- Block inside a drone's belly that the payload plate is screwed to from below.
- Datum: middle of the plate's screw pattern.
- Plate: four M3 screws, at 9 mm to each side and 15 mm fore and aft. They are undone often.
- The plate's two hooks for the load stand 46 mm to each side. A saddle 30 mm wide fills the gap between plate and belly.
- Belly skin: 1 mm ABS in two halves that meet on the centreline. It is nearly flat here and rises about 1 mm at 15 mm from the centreline.
- A seam strip, 12 x 0.5 mm, covers the joint on the inside.
- A plywood frame stands across the fuselage, its face 22 mm ahead of the datum.
- Load: 1.5 kg slung below. Allow three times its weight for gusts and landings, 45 N.
- -35 to +40 °C.
- One per aircraft, 40 a year.

Screws straight into 1 mm ABS would tear out, so the load needs a thicker piece that spreads it over both skin halves. I sinter it in PA12, because its underside has to follow the belly, and brass inserts melt into it well. They stand frequent unscrewing, which threads in nylon wouldn't.

The block is 30 x 44 mm and about 8 mm high. Each insert has a blind hole of 4 mm, with 4 mm of nylon left toward the side. Shared evenly, 45 N puts about 11 N on an insert. Hung from one hook, it tips the plate about the saddle's far edge and puts 45 × (46 + 15) / (9 + 15) = 114 N on the nearer two, 57 N on each.

A shallow relief 20 mm wide clears the seam strip. So the block stands on the skins with a rail 5 mm wide on each side. That is 2 × 5 × 44 = 440 mm², and an even load puts only 0.1 MPa on the glue. Its front face is bonded to the plywood frame as well. A window of 20 x 18 mm in the middle saves weight.

The part in CadQuery (millimetres):

```python
"""Belly anchor, drawn where it stands in the aircraft: x to port, y aft, z up. The brief's datum is at x = 0, y = 211."""

import math
import cadquery as cq

BOND = 0.2  # glue line
SEAM = BOND / 2
HULL = [(4, 0, -2, -2), (16, 16, -22, 13), (43, 30, -35, 27), (93, 46, -49, 43), (161, 55, -58, 57), (240, 58, -60, 65),
        (319, 56, -55, 66), (397, 48, -45, 61), (476, 38, -33, 54), (555, 28, -22, 48), (653, 21, -12, 42),
        (751, 20, -8, 39), (840, 21, -6, 38), (894, 18, 0, 33), (923, 0, 13, 13)]
NOSE, TAIL = HULL[0][0], HULL[-1][0]
FULLNESS = 2.3  # 2 would be an ellipse
HULL_SKIN = 1.0
KEEL_GAIN = 0.13  # the sheet is drawn less at keel and spine, and stays that much thicker


def through(rows, x):
    """The row at x, on curves that pass through all the rows and never overshoot them."""
    i = min(max(sum(r[0] <= x for r in rows) - 1, 0), len(rows) - 2)
    step = rows[i + 1][0] - rows[i][0]
    t, out = (x - rows[i][0]) / step, []
    for c in range(1, len(rows[0])):
        rates = [(b[c] - a[c]) / (b[0] - a[0]) for a, b in zip(rows, rows[1:])]
        slopes = [rates[0], *(2 * p * q / (p + q) if p * q > 0 else 0 for p, q in zip(rates, rates[1:])), rates[-1]]
        out.append((1 + 2 * t) * (1 - t) ** 2 * rows[i][c] + t * t * (3 - 2 * t) * rows[i + 1][c]
                   + t * (1 - t) * step * ((1 - t) * slopes[i] - t * slopes[i + 1]))
    return out


def hull_row(y, inset=0.0):
    """Half width, middle height and half height at station y, inset below the outer skin."""
    turn = lambda at, lost: math.acos(1 - 2 * (at - NOSE - lost) / (TAIL - NOSE - 2 * lost))
    half, bottom, top = through([(turn(r[0], 0), *r[1:]) for r in HULL], turn(y, inset))
    skin, ends = min(max(inset, 0), HULL_SKIN), 0.55 * math.cos(turn(y, inset)) ** 8  # keeps the skin even round nose and tail
    flank, keel = inset - skin * ends, inset + skin * (KEEL_GAIN * (1 - ends) - ends)
    return max(half - flank, 0.6), (top + bottom) / 2, max((top - bottom) / 2 - keel, 0.6)


def hull_stations(inset=0.0):
    """Stations that crowd toward nose and tail."""
    turns = [0.03 + (math.pi - 0.06) * k / 40 for k in range(41)]
    return [NOSE + inset + (TAIL - NOSE - 2 * inset) * (1 - math.cos(t)) / 2 for t in turns]


def hull_section(y, inset=0.0):
    """The whole section at y, as one smooth ring."""
    half, mid, high = hull_row(y, inset)
    points = []
    for k in range(24):
        s, c = math.sin(math.pi * k / 12), -math.cos(math.pi * k / 12)
        r = (abs(s) ** FULLNESS + abs(c) ** FULLNESS) ** (-1 / FULLNESS)
        points.append(cq.Vector(half * r * s, y, mid + high * r * c))
    return cq.Wire.assembleEdges([cq.Edge.makeSpline(points, periodic=True, parameters=list(range(25)))])


def hull(inset=0.0):
    """The fuselage as a solid, inset below its outer skin."""
    return cq.Workplane(obj=cq.Solid.makeLoft([hull_section(y, inset) for y in hull_stations(inset)]))


PLY = 3
TAB_PLAY = 0.3
STRIP_W = 12
STRIP_T = 0.5
INSIDE = HULL_SKIN + BOND  # where pieces that are bonded into the skin begin
ARM_FRAME_Y = 186
INSERT_D = 4
INSERT_L = 4
BELLY_FROM = 180
BELLY_TO = 236
BELLY_SCREWS, BELLY_INSERT_Z = [(x, y) for x in (9, -9) for y in (196, 226)], -56.5


def seam_room(first, last, half=STRIP_W / 2 + TAB_PLAY):
    """Room for the strip behind the seam of the halves, from station to station."""
    room = cq.Workplane("XY", origin=(0, (first + last) / 2, 0)).box(2 * half, last - first, 160)
    return room.cut(hull(INSIDE + STRIP_T + SEAM))


# It holds the four inserts of the belly plate
base = cq.Workplane("XY", origin=(0, ARM_FRAME_Y + PLY + 22, -65))
window = base.rect(20, 18).extrude(15.5).edges("|Z").fillet(4)
inserts = (
    cq.Workplane("XY", origin=(0, 0, BELLY_INSERT_Z))
    .pushPoints(BELLY_SCREWS)
    .circle(INSERT_D / 2)
    .extrude(INSERT_L + 1.5, both=True)
)
anchor = (
    base.rect(30, 44)
    .extrude(15.5)
    .cut(window)
    .intersect(hull(INSIDE))
    .cut(seam_room(BELLY_FROM, BELLY_TO, STRIP_W / 2 + 4))
    .cut(inserts)
)

result = anchor
```
